This shaft carries the rotor of a compact servo motor and drives an overhung worm in an oil bath. Positions are in mm from the motor's mounting face, positive to the rear.

- Front bearing 15 × 32 × 9, from −54 to −45.
- Lip seal for an 18 mm shaft, from −44 to −38, with oil in front of it.
- Rotor with a 24 mm bore, from 11 to 63.
- Rear bearing 12 × 28 × 8, from 70 to 78.
- Worm with a 12 mm bore, from −103 to −54. From −103 to −67 the bore has a flat 5 mm off the axis. The worm must not move endwise under 320 N.
- Brake hub with a 10 mm bore and a flat 4 mm off the axis, from 83 to 94.
- An encoder magnet's carrier plugs into the rear end, at 102.5, with a spigot 6.06 in diameter and 4 long.
- Torque 2.4 N m; bending at the front bearing 10 N m; up to 6000 rpm.
- 28 a year.

Everything on this shaft must run on one axis, so I turn it from C45 bar and grind the bearing seats together with the seal land.

The diameters step up to a 27 mm collar from both ends. The rotor slides on from the rear and stops against the collar; the front bearing stops against the 18 mm land. At 6000 rpm the seal's lip rubs at 5.7 m/s, so that land is hardened.

Two milled flats carry torque to the worm and the brake. A groove for a 12 mm circlip starts at the worm's front end and traps it against the front bearing. The weakest loaded place is the 12 mm neck in front of that bearing: 10 N m / 169 mm³ = 59 MPa, low for C45.

The rear end has a bore 6.1 in diameter and 4.5 deep, which leaves 0.5 mm beyond the spigot for adhesive. The shaft is 209.5 mm long.

CAD program (FreeCAD, mm):

```python
"""Motor shaft."""

import FreeCAD as App
import Part
from FreeCAD import Vector

LEAD_IN = 0.5
MOTOR_BODY = 72
STATOR_Z = 12
STACK = 50
WINDING = 5
ROTOR_BORE = 24
WINDING_AIR = 3
TAIL_BEARING_Z = STATOR_Z + STACK + WINDING + WINDING_AIR
NOSE_SEAL_Z = -44
NOSE_JOURNAL, SEAL_LAND, TAIL_JOURNAL = 15.01, 18, 12.01  # under a seal, the land is hardened and ground
SHIELD_T = 10
BRAKE_Z = MOTOR_BODY + SHIELD_T
BRAKE_L = 22
BRAKE_POST = 6
WORM_FLAT, BRAKE_FLAT = 5, 4
MAGNET_SEAT = 6.1
AIR = 2.5
HOLDER_L = 5
HOLDER_SEAT_L = 4.5
SHAFT_END = BRAKE_Z + BRAKE_L + BRAKE_POST - AIR - HOLDER_L


class Motor:
    """nose, tip: how far housing and shaft reach beyond the flange. A long nose carries a worm, and is sealed against its oil."""
    def __init__(self, stack, nose, tip):
        self.stack, self.nose, self.tip = stack, nose, tip
        self.extra = stack - STACK
        self.bearing = 3 - nose
        self.sealed = nose > -NOSE_SEAL_Z


ARM_MOTOR = Motor(STACK, 57, 107)
CASE_HALF = 85
WORM_L = 36


def section(*corners):
    """Half the section of a turned piece: (diameter, z), and a chamfer as the third number."""
    points = []
    for before, corner, after in zip(corners[-1:] + corners[:-1], corners, corners[1:] + corners[:1]):
        here = Vector(corner[0] / 2, 0, corner[1])
        if len(corner) > 2:
            for c in (before, after):
                along = Vector(c[0] / 2, 0, c[1]) - here
                along.normalize()
                points.append(here + along * corner[2])
        else:
            points.append(here)
    return Part.Face(Part.makePolygon(points + points[:1]))


m = ARM_MOTOR

clip, rotor, tail, end = -CASE_HALF - WORM_L / 2, STATOR_Z + m.stack + 1, TAIL_BEARING_Z + m.extra, SHAFT_END + m.extra
groove = [(11.98, clip - 1.1), (11.5, clip - 1.1), (11.5, clip), (11.98, clip)] if m.sealed else []  # for DIN 471 12
shaft = section(
    (0, -m.tip), (11.98, -m.tip, LEAD_IN), *groove, (11.98, m.bearing + 0.3), (NOSE_JOURNAL, m.bearing + 0.3, LEAD_IN), (NOSE_JOURNAL, m.bearing + 9), (SEAL_LAND, m.bearing + 9, LEAD_IN), (SEAL_LAND, STATOR_Z - 5), (27, STATOR_Z - 5), (27, STATOR_Z - 1),
    (ROTOR_BORE - 0.04, STATOR_Z - 1), (ROTOR_BORE - 0.04, rotor, LEAD_IN), (16, rotor), (16, tail), (TAIL_JOURNAL, tail), (TAIL_JOURNAL, tail + 9, LEAD_IN),
    (9.98, tail + 9), (9.98, end, 0.3), (MAGNET_SEAT, end), (MAGNET_SEAT, end - HOLDER_SEAT_L), (0, end - HOLDER_SEAT_L)
).revolve(Vector(0, 0, 0), Vector(0, 0, 1), 360)
shaft = shaft.cut(Part.makeBox(12, 3, m.bearing - 8 + m.tip, Vector(-6, WORM_FLAT, -m.tip)))
shaft = shaft.cut(Part.makeBox(12, 3, SHAFT_END - BRAKE_Z, Vector(-6, BRAKE_FLAT, BRAKE_Z + m.extra)))

result = shaft
Part.show(result)
```
